- Covers the screw heads at the joints of a robot arm, keeps fingers and dust off them, and comes off by hand for repairs.
- Seat: a round recess in an aluminium plate, 41 mm across and 0.3 deep.
- Screw heads and pins to hide lie within 18 mm of the centre, all below the recess's floor.
- A central M4 thread goes through the floor. In some plates a bearing pocket opens 5.35 mm below the floor, and nothing may stick into it.
- No load but a knock.
- Handled by students; a dry room.
- 2,400 a year.

A disc with its own stud needs no tool and shows no screw. It is turned from 6061 bar in one piece, and at 2,400 a year it suits a bar-fed lathe: stud, thread and rim first, then the show face in soft jaws.

The disc is 40 mm across, which covers the outermost heads by 2 mm and leaves 0.5 mm to the recess's wall. It is 3.3 mm thick, so 3 mm stands out of the recess for fingers to turn. Its edge has a 1 mm chamfer.

The stud is 5.3 mm long, as the bearing pocket begins at 5.35. Next to the disc it is necked to 3 mm over 1.3 mm, so the thread runs out before the shoulder and the disc seats flat. Weak thread-locker stops it from turning loose.

The model, in CadQuery:

```python
"""Joint cap."""

import cadquery as cq

CAP_D = 40
CAP_T = 3.3
CAP_EDGE = 1
STUD_L, STUD_NECK_D, STUD_NECK, STUD_TIP = 5.3, 3, 1.3, 0.5

result = (
    cq.Workplane("XZ")
    .polyline([
        (0, -STUD_L),
        (2 - STUD_TIP, -STUD_L),
        (2, STUD_TIP - STUD_L),
        (2, -STUD_NECK),
        (STUD_NECK_D / 2, -STUD_NECK),
        (STUD_NECK_D / 2, 0),
        (CAP_D / 2, 0),
        (CAP_D / 2, CAP_T - CAP_EDGE),
        (CAP_D / 2 - CAP_EDGE, CAP_T),
        (0, CAP_T),
    ])
    .close()
    .revolve(360, (0, 0, 0), (0, 1, 0))
)
```
